A plastic cable trough, 858 mm long and 80 wide, hangs upright in a network cabinet. This part carries it and is screwed to the cabinet's upright. Datum: the middle of the face that the trough lies on; x along, y across, z toward the trough.

- Eight rivets hold the trough at x ±130 and ±390, y ±30. They have 5 mm shoulders that stand on this part and 3 mm tails to be upset from behind.
- M6 rack screws are reached through 20 mm holes in the trough at x 0 and ±355.6, y ±24. Allow some sideways adjustment.
- The back must lie flat on the upright.
- Cables leave the trough's sides from z 15 upward and must not touch this part.
- Room: 92 mm across, 930 mm long.
- Cable load 50 N along x; resistance to the cabinet under 0.1 ohm.
- Mass 0.9 kg at most.
- Indoors, -5 to 50 °C.
- 4,000 a year.

The part needs stiffness, a conductive path and a flat back within 0.9 kg. I choose galvanised DX51D sheet, 1 mm thick: about 95 cm³, or 0.75 kg. At 2 mm it would weigh twice that.

A flat strip this thin is floppy, so two 14 mm flanges are bent up along an 87 mm web. They raise its second moment of area from about 7 to 1,350 mm⁴ and end at z 13, 2 mm below the cables. They stop 8 mm short of each end, where the web narrows to 82 so that the notch runs past the bend.

The rack slots are 7 × 12, long side across, which gives an M6 screw 3 mm each way. The rivet holes are 3.3 mm with a 90° countersink to 4.5 behind, 0.6 deep, so the upset tails finish flush.

A turret punches and countersinks the blank and a brake bends it. Powder coat follows, with lands round the rack slots masked to leave bare zinc for earthing.

CAD program (FreeCAD, mm):

```python
"""Back plate. Here z starts at its back, so the face that the trough lies on, the brief's datum, is at z 1."""

import FreeCAD as App
import Part
from FreeCAD import Vector

PLATE_L = 862
PLATE_W = 87
SHEET = 1
BEND_R = 1
FLANGE_H = 14
NOTCH = 8  # the flanges stop short of the ends
END_W = 82  # the web between the notches
PLATE_R = 2
RACK_U = 44.45
RACK_PITCH = 8 * RACK_U
RACK_ROWS = 48
RACK_SLOT_L, RACK_SLOT_W = 12, 7
RIVET_PITCH, RIVET_ROWS = 260, 60
RIVET_HOLE, SINK_D = 3.3, 4.5  # in the plate, with a 90 degree countersink behind


def centred_box(length, width, height, z=0):
    return Part.makeBox(length, width, height, Vector(-length / 2, -width / 2, z))


def edges_along(shape, axis, z=None):
    """Straight edges parallel to axis, only those at height z if it is given."""
    found = []
    for edge in shape.Edges:
        a, b = edge.Vertexes[0].Point, edge.Vertexes[-1].Point
        if (b - a).cross(axis).Length < 1e-5 and (z is None or abs(a.z - z) < 1e-5):
            found.append(edge)
    return found


X, Y, Z = Vector(1, 0, 0), Vector(0, 1, 0), Vector(0, 0, 1)

inside = centred_box(PLATE_L - 2 * NOTCH, PLATE_W - 2 * SHEET, FLANGE_H, SHEET)
inside = inside.makeFillet(BEND_R, edges_along(inside, X, SHEET))
plate = centred_box(PLATE_L - 2 * NOTCH, PLATE_W, FLANGE_H)
plate = plate.makeFillet(BEND_R + SHEET, edges_along(plate, X, 0))
plate = plate.cut(inside)
plate = plate.makeFillet(PLATE_R, edges_along(plate, Y, FLANGE_H))

# The web runs on past the flanges
web = centred_box(PLATE_L, END_W, SHEET)
web = web.makeFillet(PLATE_R, edges_along(web, Z))
plate = plate.fuse(web).removeSplitter()

# Rack slots and rivet holes
r = RACK_SLOT_W / 2
h = RACK_SLOT_L / 2 - r
slot = Part.Face(
    Part.Wire(
        [
            Part.LineSegment(Vector(r, -h, 0), Vector(r, h, 0)).toShape(),
            Part.Arc(Vector(r, h, 0), Vector(0, h + r, 0), Vector(-r, h, 0)).toShape(),
            Part.LineSegment(Vector(-r, h, 0), Vector(-r, -h, 0)).toShape(),
            Part.Arc(Vector(-r, -h, 0), Vector(0, -h - r, 0), Vector(r, -h, 0)).toShape(),
        ]
    )
).extrude(Vector(0, 0, SHEET))

sink_depth = (SINK_D - RIVET_HOLE) / 2
rivet = Part.makeCone(SINK_D / 2, RIVET_HOLE / 2, sink_depth).fuse(
    Part.makeCylinder(RIVET_HOLE / 2, SHEET - sink_depth, Vector(0, 0, sink_depth))
)

cutters = []
for side in (-0.5, 0.5):
    for i in (-1, 0, 1):
        cutters.append(slot.translated(Vector(i * RACK_PITCH, side * RACK_ROWS, 0)))
    for i in (-1.5, -0.5, 0.5, 1.5):
        cutters.append(rivet.translated(Vector(i * RIVET_PITCH, side * RIVET_ROWS, 0)))
plate = plate.cut(cutters)

result = plate
Part.show(result)
```
